A tilting camera head splits on its middle plane; this half carries the motor, cameras and board. Datum: that plane and the pitch axis, in mm.

- Pitch motor: 23 across, end face 13 out, three M2 threads on a 14 circle, screwed from inside.
- Two cameras, 14 cubes with 1.2 chamfers on the edges parallel to the pitch axis, centred on the plane, 9.5 above and below the axis, from 10 ahead to 4 behind. Lenses, 9 across, point forward.
- Board, 18 high: front face 10 behind, outer edge 11 out. Two M2 posts end 13.2 behind, at 5.5 out and ±6.8 high; screws from behind pull them home. Between them the encoder chip, 9 square, ends 12.4 behind and gives its heat to the shell through a soft pad, 1 thick before it is squeezed.
- Front frame: 26 × 38, corner radius 7.5, seated flat 17 ahead.
- Other half: 2.5 dowels at 13.5 ahead and 16.5 behind; M2 screws at 8.5 behind, ±14.5 high.

The fork behind starts 25.5 back. The head tilts from 30° up to 90° down, with stops 5° beyond. The electronics give off 2.7 W. 300 a year.

The 2.7 W must leave through the shell, and the motor needs a true seat, so this half is milled from 6061-T6 and anodised.

Outside it is a ball of 21 mm radius, which turns 4.5 mm clear of the fork, with a flat cheek 15 mm out and a snout that ends in the 26 × 38 mm face.

A 23.1 mm pilot bore, 2 mm deep, centres the motor. Behind it a 2 mm wall takes the three screws from inside.

The pockets are open at the parting face, so one setting reaches them all. Lenses get 0.1 mm of play, and so do the cameras sideways; at the top, bottom and back the bay stands 0.8 mm off the cameras, so that its round corners clear their chamfers. Corner radii of 2.1 mm suit a 4 mm cutter. The board's bay is 22 mm high, and its rear wall meets the posts; 4.2 mm bores from behind leave 2 mm there for the screws to pull on.

The dowel holes are 2.48 mm, so the pins stay in this half. The two joining screws get 7 mm of M2 thread.

The part in build123d (millimetres):

```python
"""Head motor half."""

from functools import cache
from math import cos, radians, sin
from build123d import *

M2_CLEAR = 2.2
LEAD_IN = 0.3
GM_D = 23
GM_L = 12
GM_PCD = 14
YOKE_NEAR = 25
HEAD_R, HEAD_HALF, HEAD_FRONT = 21, 15, 17
HEAD_MOTOR_FACE, MOTOR_PILOT_PLAY = YOKE_NEAR - GM_L, 0.1
HEAD_SCREWS = [(8.5, -14.5), (8.5, 14.5)]
HEAD_SCREW_BORE = 4.2
HEAD_THREAD = 7
HEAD_DOWELS, DOWEL, DOWEL_DEPTH, DOWEL_FIT = [(-13.5, 0), (16.5, 0)], (2.5, 6), 4, 0.02  # tight in the motor half, free in the other
FACE = (26, 38)
FACE_R = 7.5
LENS_D, LENS_Z = 9, 9.5
MODULE_W = 14
MODULE_FRONT = -10
MODULE_BACK = 4
MODULE_PLAY = 0.1
VIDEO_BOARD = (17, 1.2, 18)
VIDEO_BOARD_Y = 10
ENCODER_X = -5.5
VIDEO_POST_H = 2
VIDEO_SCREWS = [(ENCODER_X, -6.8), (ENCODER_X, 6.8)]
VIDEO_SCREW_WALL = 2
HEAT_WALL_Y = VIDEO_BOARD_Y + VIDEO_BOARD[1] + VIDEO_POST_H
POCKET_R = 2.1
BOARD_BAY_H = 22
MOTOR_WALL = 2
DOWN = (Align.CENTER, Align.CENTER, Align.MAX)


def turned(points, angle):
    """Points of the plan, turned about the centre."""
    c, s = cos(radians(angle)), sin(radians(angle))
    return [(x * c - y * s, x * s + y * c) for x, y in points]


def circle_of(count, diameter, start=0):
    return [turned([(diameter / 2, 0)], start + 360 / count * k)[0] for k in range(count)]


GM_HOLES = circle_of(3, GM_PCD)


@cache
def head_form():
    """A ball with flat cheeks and an upright snout. x is the pitch axis."""
    with BuildPart() as form:
        Sphere(HEAD_R, rotation=(0, 90, 0))
        with BuildSketch(Plane.XZ):
            RectangleRounded(*FACE, FACE_R)
        extrude(amount=HEAD_FRONT)
        with Locations((0, -HEAD_FRONT, 0)):
            Box(2 * HEAD_HALF, 2 * HEAD_R, 3 * HEAD_R, align=(Align.CENTER, Align.MIN, Align.CENTER), mode=Mode.INTERSECT)
    return form.part


def head_pockets(floor):
    """The pockets in a half's parting face, as (sketch in y and z, depth): camera bay, lens ways, board bay."""
    end = POCKET_R / 3 + MODULE_PLAY  # the bay's round corners clear the cameras' chamfers
    with BuildSketch() as cameras:
        with Locations((MODULE_FRONT, 0)):
            RectangleRounded(MODULE_BACK - MODULE_FRONT + end, 2 * (LENS_Z + end) + MODULE_W, POCKET_R, align=(Align.MIN, Align.CENTER))
    with BuildSketch() as lenses:
        with Locations((MODULE_FRONT + POCKET_R + 0.5, -LENS_Z), (MODULE_FRONT + POCKET_R + 0.5, LENS_Z)):
            RectangleRounded(HEAD_FRONT + MODULE_FRONT + 2 * POCKET_R + 1, LENS_D + 2 * MODULE_PLAY, POCKET_R, align=(Align.MAX, Align.CENTER))
    with BuildSketch() as board:
        with Locations((MODULE_FRONT, 0)):
            RectangleRounded(HEAT_WALL_Y - MODULE_FRONT, BOARD_BAY_H, POCKET_R, align=(Align.MIN, Align.CENTER))
    return [(cameras.sketch, MODULE_W / 2 + MODULE_PLAY), (lenses.sketch, LENS_D / 2 + MODULE_PLAY), (board.sketch, floor)]


def head_half(side, floor):
    """Half of the aluminium shell, which is the cameras' and the encoder's heat sink; side is -1 or 1 along x."""
    with BuildPart() as half:
        add(head_form())
        split(bisect_by=Plane.YZ, keep=Keep.TOP if side > 0 else Keep.BOTTOM)
        for pocket, depth in head_pockets(floor):
            extrude(Plane.YZ * pocket, depth, dir=(side, 0, 0), mode=Mode.SUBTRACT)
        with BuildSketch(Plane.YZ):
            with Locations(*HEAD_DOWELS):
                Circle((DOWEL[0] + side * DOWEL_FIT) / 2)
        extrude(amount=side * DOWEL_DEPTH, mode=Mode.SUBTRACT)
    return half.part


pilot = (GM_D + MOTOR_PILOT_PLAY) / 2
with BuildPart() as half:
    add(head_half(-1, HEAD_MOTOR_FACE - MOTOR_WALL))
    with Locations(Plane((-HEAD_HALF, 0, 0), x_dir=(0, -1, 0), z_dir=(-1, 0, 0))):
        Hole(pilot, HEAD_HALF - HEAD_MOTOR_FACE)
        Cone(pilot, pilot + LEAD_IN, LEAD_IN, align=DOWN, mode=Mode.SUBTRACT)
        with Locations(*GM_HOLES):
            Hole(M2_CLEAR / 2, HEAD_HALF)
    with Locations(Plane.YZ):
        with Locations(*HEAD_SCREWS):
            CounterBoreHole(0.8, 1, HEAD_THREAD, HEAD_THREAD + 1)
    with Locations(*[Plane((x, HEAD_R, z), z_dir=(0, 1, 0)) for x, z in VIDEO_SCREWS]):
        CounterBoreHole(M2_CLEAR / 2, HEAD_SCREW_BORE / 2, HEAD_R - HEAT_WALL_Y - VIDEO_SCREW_WALL, HEAD_R - HEAT_WALL_Y)

result = half.part
```
